We need the right-hand side plate of a lift that raises 600 kg. Two cross shafts run through it. Measure x forward from the vehicle's middle and z up from the floor; the plate's inner face is 120 mm right of the centreline.

- Bearings, 52 × 23, at x -80 and 184, z 197. They begin 6 mm inside the inner face. The shafts are located at their other ends, so these must be free to shift 0.5 mm. Up to 6 kN each, in any direction.
- Vehicle base: pads at z 45, M8 screws from below at x ±68 and ±184, 130 from the centreline.
- Bridge plate on top at z 177, two M8 at x ±27.
- Cross bar against the inner face: M8 at x -62, z 82 and 132.
- Two M12 sensors at (-37.6, 154.6) and (-95.6, 139).

A wheel motor, 80 wide, passes below at x 0; its top reaches z 122. Arms swing outside the plate, 160 from the centreline; their hubs reach in to 144 and the ends of their link pins to 142. A frame comes down to z 237, and the round guard on it, 253 in inside radius about x 0 on the centreline, to z 224. The plate must come off for repair, also to free the lift's motor, which ends 2 mm short of the inner face at x -132, z 95. 1,500 yearly.

I make it an arched plate: two feet, and between them a beam whose underside clears the motor. It is a gravity die casting in A356, 20 thick after milling, which leaves 4 mm to the arms' hubs and 2 mm to their link pins. Pockets from outside go down to a 9 mm web where little force runs. All machining is on the inner face and the upper and lower edges, and three sunk holes hold the casting down for it.

The bearing bosses have a radius of 36, so about 10 mm of metal surrounds each 52 bore, but only 6 mm where a clamping hole is sunk beside the rear one. 6 kN over 52 × 17 is 7 MPa. The bores are 52.02, a sliding fit, and 0.6 deeper than the bearings need, so the rings can float and the whole plate slides off them. A 46 mm opening runs on through the remaining lip.

The feet have M8 threads 18 deep from below. The sensors screw into M12 × 1 threads, and a nut locks each.

CAD program (build123d, mm):

```python
"""Right cheek. Holds the two limit switches. It slides off its bearings, which frees the lift's motor."""

import functools
import math
from build123d import *

arm_l = 60
arm_swing = 30
tie_lead = 15
lug_x = 132
shaft_z = 197
crank_z = 95
arm_reach = arm_l * math.cos(math.radians(arm_swing))
shaft_x = (arm_reach - lug_x, arm_reach + lug_x)
cheek_y = 120
cheek_t = 20
pad_z = 45
bridge_z = 177
cheek_screws = (-184, -68, 68, 184)
bridge_screw_x = 27
bearing_d = 52
bearing_w = 23
bearing_y = 114
floating_housing, bearing_float = bearing_d + 0.02, 0.6  # G7 in the right cheek, with end float
cross_x = -62
cross_z = 107
cross_screw = 25
gear_pilot = 80
draft, stock, root_r = 2, 2, 2  # die castings: draft angle, machining stock and radius of the inside corners
pitch = {3: 0.5, 4: 0.7, 5: 0.8, 6: 1, 8: 1.25, 12: 1}
clear = {3: 3.4, 4: 4.5, 5: 5.5, 6: 6.6, 8: 9}
UP = (0, 0, 1)
DOWN = (0, 0, -1)
LEFT = (0, 1, 0)
RIGHT = (0, -1, 0)
FRONT = (1, 0, 0)
UNDER = (Align.CENTER, Align.CENTER, Align.MAX)


def slope(angle):
    return math.tan(math.radians(angle))


def polar(r, angle, about=(0, 0)):
    return about[0] + r * math.cos(math.radians(angle)), about[1] + r * math.sin(math.radians(angle))


def at(point, way=UP, x=None):
    """A place whose Z points the given way."""
    return Location(Plane(tuple(point), x_dir=x or (LEFT if abs(way[0]) > 0.9 else FRONT), z_dir=way))


def level(points, z, way=UP):
    return [at((*p, z), way) for p in points]


def holes(places, d, depth, lead=0):
    """Plain holes down from each place, with a lead-in chamfer if one is given."""
    with Locations(*places):
        Cylinder(d / 2, depth, align=UNDER, mode=Mode.SUBTRACT)
        if lead:
            Cone(d / 2, d / 2 + lead, lead, align=UNDER, mode=Mode.SUBTRACT)


def tapped(places, d, depth):
    """Blind threads, with the tap drill three pitches deeper."""
    holes(places, d, depth)
    holes(places, round(d - pitch[d], 1), depth + 3 * pitch[d])


def lobe(circles, grow=0, z=0):
    """The outline stretched round circles (x, y, r), which are given anticlockwise."""
    pairs = list(zip(circles, [*circles[1:], circles[0]]))
    with BuildSketch(Plane.XY.offset(z)) as sketch:
        if len(circles) == 1:
            with Locations(circles[0][:2]):
                Circle(circles[0][2] + grow)
        else:
            normals = [math.degrees(math.atan2(b[1] - a[1], b[0] - a[0]) - math.acos((a[2] - b[2]) / math.dist(a[:2], b[:2]))) for a, b in pairs]
            with BuildLine():
                for k, (a, b) in enumerate(pairs):
                    CenterArc(a[:2], a[2] + grow, normals[k - 1], (normals[k] - normals[k - 1]) % 360)
                    Line(polar(a[2] + grow, normals[k], a), polar(b[2] + grow, normals[k], b))
            make_face()
    return sketch.sketch


def drafted(circles, root, tip, angle=draft):
    """A rib, boss or pocket that has the size of its circles at its tip and widens toward its root."""
    with BuildPart() as part:
        loft([lobe(circles, abs(tip - root) * slope(angle), root), lobe(circles, 0, tip)], ruled=True)
    return part.part


def inside_edges(shape):
    """The edges where two faces meet in a hollow corner."""
    sides = {}
    for face in shape.faces():
        for edge in face.edges():
            sides.setdefault(edge, []).append(face)
    turn = lambda edge, a, b: a.normal_at(edge @ 0.5).cross(b.normal_at(edge @ 0.5)).dot(edge % 0.5)
    return ShapeList(edge for edge, faces in sides.items() if len(faces) == 2 and turn(edge, *faces) < -0.2)


def block(x0, x1, y0, y1, z0, z1):
    return Solid.make_box(abs(x1 - x0), abs(y1 - y0), abs(z1 - z0), Plane((min(x0, x1), min(y0, y1), min(z0, z1))))


cross_screws = [(cross_x, cross_z + way * cross_screw) for way in (1, -1)]
bearing_depth = bearing_y + bearing_w - cheek_y
limit_points = [polar(arm_l, tie_lead - 90 + way * arm_swing, (shaft_x[0], shaft_z)) for way in (1, -1)]
cheek_web, bridge_half, boss_r = 9, 40, 36
cheek_low = pad_z - stock + 10
cheek_lobes = [[(-186, cheek_low, 10), (-64, cheek_low, 10), (shaft_x[0], shaft_z, boss_r), (-140, 105, 56)],
               [(-70, 138, 10), (140, 138, 10), (140, bridge_z + stock - 10, 10), (-70, bridge_z + stock - 10, 10)],
               [(64, cheek_low, 10), (186, cheek_low, 10), (186, 160, 10), (64, 160, 10)],
               [(122, 130, 26), (shaft_x[1], shaft_z, boss_r), (70, 165, 12)]]
cheek_pockets = [[(74, 84, 6), (174, 84, 6), (174, 132, 6), (74, 132, 6)], [(-16, 142, 4), (50, 142, 4), (50, 146, 4), (-16, 146, 4)], [(84, 156, 6), (138, 156, 6), (138, 184, 6)]]
cheek_cores = [[(x, shaft_z, 20)] for x in shaft_x] + [[(-lug_x, crank_z, gear_pilot / 2 - stock - 1)]]
cheek_clamps, clamp_sink = [(-108, 166), (116, 62), (166, 152)], 6  # sunk holes, which hold the casting down on the mill


def cheek_sinks():
    return [drafted([(*p, 9)], -stock, clamp_sink, 5) for p in cheek_clamps]


@functools.cache
def cheek_casting():
    """The right cheek; it lies on its inner face, with the robot's Z along Y."""
    with BuildPart() as part:
        add([drafted(circles, -stock, cheek_t) for circles in cheek_lobes])
        add([drafted(circles, cheek_t, cheek_web, 5) for circles in cheek_pockets], mode=Mode.SUBTRACT)
        add([drafted(circles, cheek_t, -stock) for circles in cheek_cores], mode=Mode.SUBTRACT)
        add(cheek_sinks(), mode=Mode.SUBTRACT)
        fillet(inside_edges(part.part), root_r)
    return part.part


def cheek(housing, depth):
    with BuildPart() as part:
        add(cheek_casting())
        add([block(-250, 250, 0, 250, -5, 0), block(-250, 250, 0, pad_z, -5, 25), block(-bridge_half, bridge_half, bridge_z, 190, -5, 25)], mode=Mode.SUBTRACT)
        bearings = level([(x, shaft_z) for x in shaft_x], 0, DOWN)
        holes(bearings, housing, depth, 0.5)
        holes(bearings, bearing_d - 6, cheek_t)
        holes(level(cross_screws, cheek_t), clear[8], cheek_t)
        holes(level(cheek_clamps, cheek_t), clear[6], cheek_t)
        tapped([at((x, pad_z, cheek_t / 2), RIGHT) for x in cheek_screws], 8, 18)
        tapped([at((way * bridge_screw_x, bridge_z, cheek_t / 2), LEFT) for way in (1, -1)], 8, 20)
    return part.part


with BuildPart() as part:
    add(cheek(floating_housing, bearing_depth + bearing_float))
    holes(level(limit_points, cheek_t), 12, cheek_t)

result = part.part
```
